A drone's spray tank is lifted out for washing with one hand on this handle and the other in a grip at its rear. The handle stands in a hollow of the tank's top, on a flat floor 62 mm wide, and is held by two M4 nuts 50 mm apart whose heads stand 1 mm proud. It may rise 35 mm, and the tank is hollowed beneath it for the fingers. The empty tank weighs about 2 kg, but sooner or later someone will pull at a full one, with 175 N. Expect pesticide, sun and 300 pieces a year.

I take the full tank as the load, although nobody should carry it that way. A small bridge in glass-filled nylon does the job: 60 mm long, 12 mm wide and 15 mm high, with a foot at each end for an M4 screw.

The grip bar is 3.6 mm thick and spans 30 mm. If its ends gave no fixity at all, 175 N in the middle would bend it with 1.33 N m. On a section modulus of 24 mm³ that is about 55 MPa, which moist PA6-GF30 survives for an occasional pull. The legs make the real stress lower.

The opening is only 11.4 mm high, so the fingers also use the hollow below. The handle is moulded standing on its feet, and its flanks lean by 0.3 mm over the height for draft. The corners at the top are rounded, but the fingers pull against the two long edges under the bar: if these were sharp, a pull at a full tank would press them into the fingers. Both are therefore rounded by 1 mm. The rounding runs on down the inside of the legs and under the feet, which still stand on a width of 10 mm.

CAD program (CadQuery, mm):

```python
"""Handle."""

import cadquery as cq

HANDLE = (60, 12, 15)
HANDLE_SCREWS = [(x, 0) for x in (-25, 25)]


def both_sides(half):
    """The corners of a symmetric outline from those of its right half."""
    return [*half, *[(-x, *rest) for x, *rest in reversed(half)]]


def make_handle():
    """A bridge on two feet; z runs across it."""
    length, width, height = HANDLE
    under = [(15.2, height - 3.6, 1.5), (16.8, 0, 2)]
    right = [(length / 2, 0, 0), (length / 2, 3, 0), (19.5, 3, 1), (18, height, 4.5)]
    corners = both_sides(under + right)

    handle = (
        cq.Workplane("XY")
        .polyline([(x, y) for x, y, _ in corners])
        .close()
        .extrude(width, both=True)
    )
    for x, y, radius in corners:
        if radius:
            handle = handle.edges(cq.selectors.NearestToPointSelector((x, y, 0))).fillet(radius)

    sides = (
        cq.Workplane("YZ")
        .polyline([(0, -width / 2), (height, 0.3 - width / 2), (height, width / 2 - 0.3), (0, width / 2)])
        .close()
        .extrude(length, both=True)
    )
    handle = handle.intersect(sides)

    # The fingers pull against these two edges; the rounding runs on down the legs and under the feet
    handle = (
        handle.edges("|X")
        .filter(lambda e: height - 4 < e.Center().y < height - 3)
        .fillet(1)
    )

    screws = (
        cq.Workplane("XZ", origin=(0, -1, 0))
        .pushPoints(HANDLE_SCREWS)
        .circle(4.5 / 2)
        .extrude(-5)
    )
    return handle.cut(screws)


result = make_handle()
```
